- Closes the terminal box of an outdoor-rated motor (IP55). Only a tool may open it.
- Datum: the box's rim, z = 0 upward, and the box's centre.
- Box: 79 mm square outside, walls 3 mm; M4 threads on a 71 mm square, in the corners. On one side the cable entry's round boss stands 3.5 mm out from the wall, and its top lies 1.7 mm below the rim.
- Gasket: rubber ring, 2 mm thick, to be squeezed by 10 to 25 %. It follows the walls from 36.4 to 39.5 mm from the centre, and cuts the corners at 43.9 to 47 mm, inside the threads.
- Room above the rim: 32 mm.
- Opened a few times in its life by an installer, who may overtighten the screws.
- 20,000 a year.

An overtightened screw must not crush the gasket, so metal has to stop the lid. Pads in the four corners land on the box's rim, and the gasket lies in a recess 1.6 mm deep. The 2 mm rubber is squeezed by 20 %, however hard the screws are pulled.

The screws stand outside the gasket, so their holes need no sealing. Pads, recess and holes all come out of one die, which favours die-cast A380 at this number over a pressed sheet.

A lip 1.7 mm wide forms the recess's inner wall. It keeps the glued gasket from creeping inward, and reaches 0.5 mm into the box. Outside, a skirt hangs 1.5 mm over the box's edge with 0.3 mm of play a side. It sheds water past the joint and places the lid. It can hang no deeper: the cable entry's boss begins 0.2 mm below it.

The roof is 2.5 mm thick inside the lip. At the corners the top is lowered to 3.5 mm for the screws. Overall the lid rises only 5 mm above the rim.

The part in OpenSCAD (millimetres):

```openscad
// Lid. z = 0 is the face of the corner pads, which stop on the box and so set the gasket's squeeze.

$fn = 96;

DRAFT = 1.5;
STOCK = 0.5;
CLEAR = 4.5; // M4
LID_GASKET_T = 2;
SQUEEZE = 0.2;
BOX_W = 79;
BOX_WALL = 3;
BOX_CORNER = 44.5;
LID_W = 83;
LID_SKIRT = 1.5;
LID_LAND = 3.5;
LID_TOP = 5;
LID_SCREWS = 71;
LIP_T = 1.7;
LIP_GAP = 1.2;
LID_R = 5;
TOP_R = 1;
eps = 0.01;

module octagon(half, diagonal, radius = 3) {
    offset(r = radius) offset(delta = -radius)
        intersection() {
            square(2 * half, center = true);
            rotate(45) square(2 * diagonal, center = true);
        }
}

module rounded_square(size, radius) {
    offset(r = radius) square(size - 2 * radius, center = true);
}

module at_corners(size, z = 0) {
    for (u = [-1, 1], v = [-1, 1])
        translate([u * size / 2, v * size / 2, z]) children();
}

// drafted block with a rounded top edge
module body() {
    arc_z = LID_TOP - TOP_R;
    arc_x = LID_R - (arc_z + LID_SKIRT) * tan(DRAFT) - TOP_R / cos(DRAFT);
    steps = 24;
    profile = concat(
        [[0, -LID_SKIRT], [LID_R, -LID_SKIRT]],
        [for (i = [0:steps])
            let (a = DRAFT + (90 - DRAFT) * i / steps)
            [arc_x + TOP_R * cos(a), arc_z + TOP_R * sin(a)]],
        [[0, LID_TOP]]
    );
    hull()
        at_corners(LID_W - 2 * LID_R)
            rotate_extrude() polygon(profile);
}

// the inner wall of the gasket's groove
lip = [BOX_W / 2 - BOX_WALL - 0.1 - LIP_GAP, BOX_CORNER - 0.6 - LIP_GAP];

difference() {
    union() {
        difference() {
            body();
            at_corners(LID_W, LID_LAND)
                cylinder(r = 14, h = LID_TOP);
            translate([0, 0, -LID_SKIRT - eps])
                linear_extrude(LID_SKIRT + eps)
                    rounded_square(BOX_W + 0.6, 3.5);
            translate([0, 0, -eps])
                linear_extrude(LID_GASKET_T * (1 - SQUEEZE) + eps)
                    octagon(BOX_W / 2 + 0.3, BOX_CORNER + 2.7);
        }
        translate([0, 0, -STOCK])
            linear_extrude(LID_TOP - 2)
                octagon(lip[0], lip[1]);
    }
    translate([0, 0, -STOCK - eps])
        linear_extrude(LID_TOP - 2 + eps)
            octagon(lip[0] - LIP_T, lip[1] - LIP_T, 1.5);
    at_corners(LID_SCREWS, -LID_SKIRT - 1)
        cylinder(d = CLEAR, h = LID_SKIRT + LID_TOP + 2);
}
```
